One sliding catch holds a three-pole miniature circuit breaker behind the lower lip of its TH35 rail, 300,000 a year. Heights count from the case's bottom: the lip's edge is at 27.5 mm, and the catch moves in a channel 15.2 mm wide and 3.15 mm deep, must yield when the lip meets it from the rear, and must free the lip after 2.4 mm of downward travel by a flat screwdriver pulling with up to 20 N. On one side of the middle a fixed block at 7 to 10.4 mm, starting 1.6 mm out, stops it upward and carries a 2.8 mm wide spring, 12 mm long when fitted and centred 3 mm out; a second stop at 18.8 to 20 mm starts 4.5 mm out. A 50 N upward push on the handle, 73 mm in front of the rail, makes the lip press on it with 104 N (50 × 73 / 35).

The catch must give way to the lip in one direction and hold it in the other. Its nose reaches height 29.1, which is 1.6 mm behind the lip, and clears it by 0.8 mm after the 2.4 mm travel. The tip's rear is bevelled over 2 mm of height, so the lip pushes it down. The front is flat, so a forward pull doesn't cam it open.

It is a 14.9 × 2.8 mm plate, injection moulded in PA6 V0. One notch, from height 7 to 22.4 and open to the side, does three jobs: its lower edge meets the block, its upper edge takes the spring, and the same edge meets the second stop at full travel.

At the root of the 9 mm wide nose the lip's load gives 104 N × 4.3 mm / 11.8 mm³ = 38 MPa. That is close to the yield of moist PA6 and is to be tested. The screwdriver's eye is 11.6 × 2.5 mm, above a 1.5 mm high bar.

The model, in FreeCAD:

```python
"""Rail catch, drawn lying on its front face.

Y is the height from the case's bottom, X counts from the catch's middle, and Z runs from its front to its rear.
"""

import FreeCAD as App
import Part
from FreeCAD import Vector

RAIL_LOW = 27.3
CATCH_T = 2.8
CATCH_Z = 7.6
CATCH_NOTCH = (7, 22.4)
CATCH_EYE = 11.6
RUNNING = 0.15


def rect(x0, y0, x1, y1):
    """A block over the full thickness of the catch, between two corners."""
    return Part.makeBox(x1 - x0, y1 - y0, CATCH_T, Vector(x0, y0, 0))


nose, half = RAIL_LOW + 1.8, CATCH_Z - RUNNING

part = rect(-half, 0, half, 24).fuse(rect(-4.5, 24, 4.5, nose)).removeSplitter()
part = part.cut(rect(-8, CATCH_NOTCH[0], -1.4, CATCH_NOTCH[1]))
part = part.cut(rect(-CATCH_EYE / 2, 1.5, CATCH_EYE / 2, 4))

# lead-in
profile = Part.makePolygon([
    Vector(-5, nose, 0.6),
    Vector(-5, nose, CATCH_T),
    Vector(-5, nose - 2, CATCH_T),
    Vector(-5, nose, 0.6),
])
part = part.cut(Part.Face(profile).extrude(Vector(10, 0, 0)))

result = part.removeSplitter()
Part.show(result)
```
